Dust and damp cloths must not reach the electronics in a robot's shoulder, a painted aluminium casting closed by a plastic cover. The joint is flat: an oval of about 236 × 162 mm on the casting's rim, whose wall is 5 mm thick; the cover's is 3 mm. From the oval's middle, six screw bosses of 11 mm diameter lie at (±111, 0) and (±76, ±55) mm. On each of them the cover stands on a foot 6.8 mm in diameter, which holds it 1 mm off the rim. Design the seal for that gap. The cover comes off for service, and the seal should not show from outside. It sees 5 to 40 °C; 60 a year.

The gap is fixed at 1 mm by hard feet, so the seal only has to fill it and push back gently; a plastic cover would bow over a stiff rubber. I choose closed-cell EPDM foam, 1.5 mm thick. The feet squeeze it by a third, whatever the torque on the screws, and closed cells keep water from soaking through.

The ring follows the rim: its outer edge lies 1 mm inside the casting's skin, and its inner edge follows the wall's inside. With an edge only 0.2 mm inside, the foam would show in the open 1 mm gap, and at the oval's two long ends, where the skin slants at 45° to the joint, its upper edge would stand 0.2 mm out past the cover. At 1 mm it lies in the gap's shadow; the cover's wall still presses on 2 mm of foam, and 1.7 mm is left outside the holes at the two ends. At the six bosses it widens with them, so that foam surrounds every screw. The holes there are 7 mm, which lets the 6.8 mm feet through to bare metal and also locates the ring while the cover goes on.

Sheet foam is laser-cut from the drawing. At 60 a year a cutting die would bring little, and a changed casting would scrap it.

The part in OpenSCAD (millimetres):

```openscad
// Shoulder gasket.

$fn = 96;

GASKET_T = 1.5;
COVER_GAP = 1;  // feet under the cover's screws leave this gap, and so squeeze the foam by a third
CAST_WALL = 5;
GASKET_INSET = 1;  // the foam's outer edge lies this far inside the skin, out of sight
SHOULDER_R = 81;

// The cover's slanted opening, between two points of the link's plane
start = [-81, 86];
stop = [86, -81];
screw = 4;
boss = screw + 7;
foot = screw + 2.8;
holes = [[111, 0], [76, 55], [76, -55], [-76, 55], [-76, -55], [-111, 0]];

way = (stop - start) / norm(stop - start);
normal = [way[1], -way[0]];
middle = (start + stop) / 2 + normal * COVER_GAP / 2;

steps = 180;  // points along half of the gasket's outline
eps = 0.1;

// Each row holds two opposite points of the link's outline: [ax, ay, bx, by]
function along_x(x, radius) = [x, radius, x, -radius];
function along_y(y, radius) = [radius, y, -radius, y];

// Rows that fan round a throat from a leg along x into a leg along y; fullness 2 is a pipe bend, 10 nearly a mitre.
function corner(radius, throat, fullness) = [
    for (step = [0:12])
        let (s = sin(step * 7.5), c = cos(step * 7.5),
             back = (throat + 2 * radius) * pow(pow(s, fullness) + pow(c, fullness), -1 / fullness),
             x = radius + throat)
        [x - throat * s, x - throat * c, x - back * s, x - back * c]
];

function a(row) = [row[0], row[1]];
function b(row) = [row[2], row[3]];
function unit(v) = v / norm(v);

// Evenly spaced rows on the cubic B-spline that the given rows control.
function faired(given, pitch = 22) =
    let (n = len(given),
         rows = concat([2 * given[0] - given[1]], given, [2 * given[n - 1] - given[n - 2]]))
    concat([
        for (i = [0:n - 2])
            let (count = max(round(norm(b(rows[i + 2]) - b(rows[i + 1])) / pitch), 1))
            for (k = [0:count - 1])
                let (t = k / count)
                (pow(1 - t, 3) * rows[i]
                 + (3 * pow(t, 3) - 6 * t * t + 4) * rows[i + 1]
                 + (3 * (t + t * t - pow(t, 3)) + 1) * rows[i + 2]
                 + pow(t, 3) * rows[i + 3]) / 6
    ], [given[n - 1]]);

// The rows of the link's outer body; with a wall, those of the room inside it.
function skin(rows, wall) = [
    for (k = [0:len(rows) - 1])
        let (before = rows[max(k - 1, 0)],
             after = rows[min(k + 1, len(rows) - 1)],
             across = unit(a(rows[k]) - b(rows[k])),
             p = a(rows[k]) - across * wall / abs(cross(across, unit(a(after) - a(before)))),
             q = b(rows[k]) + across * wall / abs(cross(across, unit(b(after) - b(before)))))
        [p[0], p[1], q[0], q[1]]
];

// Second derivatives of the smooth curve through all rows, h apart, found by relaxation.
function bends(rows, h, m, turns = 40) =
    turns == 0 ? m :
    bends(rows, h, [
        for (i = [0:len(rows) - 1])
            i == 0 || i == len(rows) - 1 ? [0, 0, 0, 0] :
            (6 * ((rows[i + 1] - rows[i]) / h[i] - (rows[i] - rows[i - 1]) / h[i - 1])
             - h[i - 1] * m[i - 1] - h[i] * m[i + 1]) / (2 * (h[i - 1] + h[i]))
    ], turns - 1);

// The row at a fractional index v.
function row_at(rows, h, m, v) =
    let (i = max(0, min(floor(v), len(rows) - 2)), t = v - i, s = 1 - t)
    s * rows[i] + t * rows[i + 1]
    + h[i] * h[i] / 6 * ((pow(s, 3) - s) * m[i] + (pow(t, 3) - t) * m[i + 1]);

// How far a point lies beyond the cover's plane.
function beyond(p) = (p - middle) * normal;

// The index at which the link's back passes through the cover's plane.
function crossing(rows, h, m, in, out, turns = 40) =
    let (v = (in + out) / 2)
    turns == 0 ? in :
    beyond(b(row_at(rows, h, m, v))) > 0
        ? crossing(rows, h, m, v, out, turns - 1)
        : crossing(rows, h, m, in, v, turns - 1);

// Where the half ellipse that stands on a row meets the cover's plane.
function cut_point(row, height) =
    let (p = a(row), q = b(row),
         f = max(0, beyond(q) / (beyond(q) - beyond(p))))
    [(q + (p - q) * f - middle) * way, 2 * height * sqrt(f * (1 - f))];

SHOULDER = faired(concat(
    [for (x = [150, 125]) along_x(x, SHOULDER_R)],
    corner(SHOULDER_R, 18, 10),
    [for (y = [120, 141]) along_y(y, SHOULDER_R)]));

// The skin's outline in the cover's plane
module outline(wall) {
    rows = skin(SHOULDER, wall);
    last = len(rows) - 1;
    h = [for (i = [0:last - 1]) norm(rows[i + 1] - rows[i])];
    m = bends(rows, h, [for (row = rows) [0, 0, 0, 0]]);
    v0 = crossing(rows, h, m, last / 2, 0);
    v1 = crossing(rows, h, m, last / 2, last);
    upper = [
        for (k = [0:steps])
            cut_point(row_at(rows, h, m, (v0 + v1) / 2 - (v1 - v0) / 2 * cos(180 * k / steps)),
                      SHOULDER_R - wall)
    ];
    polygon(concat(upper, [for (k = [steps - 1:-1:1]) [upper[k][0], -upper[k][1]]]));
}

// A flat ring that follows the casting's rim under the cover, as cut.
module gasket() {
    difference() {
        linear_extrude(GASKET_T)
            difference() {
                outline(GASKET_INSET);
                difference() {
                    outline(CAST_WALL);
                    for (p = holes)
                        translate(p) circle(d = boss);
                }
            }
        for (p = holes)
            translate([p[0], p[1], -eps])
                cylinder(d = foot + 0.2, h = GASKET_T + 2 * eps);
    }
}

gasket();
```
